At the top of a robot's hollow mast, a belt pulls sideways on the slender shaft inside. This part holds that shaft central through a small bearing. Heights are measured up from a ledge in the mast.

- Ledge: bore 54 mm, in a seat 70 mm across. Its three M3 threads lie 30.5 mm from the axis, at 55°, 165° and 295°.
- Bearing: 6802 (15 × 24 × 5 mm), fixed on the shaft at 2 to 7 mm. The shaft is located lengthwise far below and must be free to grow. Under the bearing it is 17.7 mm across.
- Load: 260 N sideways, from 12 N m on a belt pulley of 47.7 mm radius just above.
- A cover ring begins at 7.7 mm, from 27.5 mm off the axis outward.
- A wire tube comes up 22 mm from the axis at 325°, in a bush of 10 mm diameter.
- For service, part and bearing come out together from above.
- 300 a year, for class 1 air.

The shaft needs firm support sideways and none lengthwise. The bearing's outer ring therefore slides in a 24.02 mm bore. A 1 mm lip underneath stays 1 mm clear of it in use, and lifts the bearing out when the spider is pulled.

A 69.96 mm rim fits the mast's seat. Three windows, 14 to 26 mm from the axis, leave three spokes. The narrowest is 13.5 mm wide and 7.5 mm thick, so 260 N gives 260 / 101 = 2.6 MPa. Aluminium 6061-T6 is ample. Rim and bearing seat are turned in one holding, which keeps the shaft concentric with the mast; the windows are milled.

One wide spoke has the 10 mm hole for the wires' bush. Each spoke has an M4 thread for a puller, as nothing can push from underneath. One thread alone, 24 mm off the axis, would tip the spider and jam its 7.5 mm rim in the seat. With that one at 145° and two more, 22 mm from the axis at 55° and 295°, the puller draws from all round the shaft. The wires' spoke is now the weakest: it keeps 4.4 + 4.4 + 2.9 = 11.7 mm beside its two holes, or 260 / 88 = 3.0 MPa.

The cover ring leaves only 0.2 mm above the rim, so the three M3 screws are countersunk.

CAD program (CadQuery, mm):

```python
"""Spider. Three spokes carry the inner shaft's steady bearing; the wrist's wires pass through one."""

import math
import cadquery as cq


def polar(radius, angles):
    return [(radius * math.cos(math.radians(a)), radius * math.sin(math.radians(a))) for a in angles]


SLIP = 0.04
SEAT_PLAY = 0.02
LEAD_IN = 0.4
CLEARANCE = {2: 2.4, 3: 3.4, 4: 4.5, 5: 5.5, 6: 6.6}  # ISO 273 medium
FLAT_HEAD = 2.24  # ISO 10642, times the thread
STEADY_BEARING = (15, 24, 5)
SPIDER_D = 70
SPIDER_T = 7.5
SPOKE_R = 22
SPOKE_ANGLE = 325
SPOKE_HOLE_D = 10
SPIDER_SCREWS = polar(30.5, (55, 165, 295))
SPIDER_LIP = 1  # the steady bearing floats above it, and comes off with the spider
SPIDER_WINDOWS, WINDOW_RS = ((-14, 33), (76, 122), (185, 278)), (14, 26)
PULLER_HOLES = polar(24, [SPOKE_ANGLE - 180]) + polar(SPOKE_R, (55, 295))  # M4, one in each spoke, so that the spider is drawn off straight


def sector(inner, outer, start, end):
    middle = (start + end) / 2
    far, near = polar(outer, (start, middle, end)), polar(inner, (end, middle, start))
    return (
        cq.Workplane("XY")
        .moveTo(*far[0])
        .threePointArc(far[1], far[2])
        .lineTo(*near[0])
        .threePointArc(near[1], near[2])
        .close()
    )


def outer_land(bearing):
    return round(bearing[1] - 0.3 * (bearing[1] - bearing[0]))


def spider_window(start, end):
    return (
        sector(*WINDOW_RS, start, end)
        .extrude(SPIDER_T)
        .edges("|Z")
        .filter(lambda e: math.hypot(e.Center().x, e.Center().y) < SPOKE_R)
        .fillet(7)
        .edges("|Z")
        .filter(lambda e: math.hypot(e.Center().x, e.Center().y) > SPOKE_R)
        .fillet(1.6)
    )


# The turned ring, with every corner broken but the one inside the bearing's seat
spider = (
    cq.Workplane("XY")
    .circle((SPIDER_D - SLIP) / 2)
    .circle(outer_land(STEADY_BEARING) / 2)
    .extrude(SPIDER_T)
    .faces(">Z")
    .workplane(origin=(0, 0, 0))
    .hole(STEADY_BEARING[1] + SEAT_PLAY, SPIDER_T - SPIDER_LIP)
    .edges("%CIRCLE")
    .filter(lambda e: e.radius() < STEADY_BEARING[1] / 2 or abs(e.Center().z - SPIDER_LIP) > 0.01)
    .chamfer(LEAD_IN)
)

spider = (
    spider.faces(">Z")
    .workplane(origin=(0, 0, 0))
    .pushPoints(SPIDER_SCREWS)
    .cskHole(CLEARANCE[3], FLAT_HEAD * 3, 90)
)

for angles in SPIDER_WINDOWS:
    spider = spider.cut(spider_window(*angles))

spider = (
    spider.faces(">Z")
    .workplane(origin=(0, 0, 0))
    .pushPoints(polar(SPOKE_R, [SPOKE_ANGLE]))
    .hole(SPOKE_HOLE_D)
    .faces(">Z")
    .workplane(origin=(0, 0, 0))
    .pushPoints(PULLER_HOLES)
    .hole(4)
)

result = spider
```
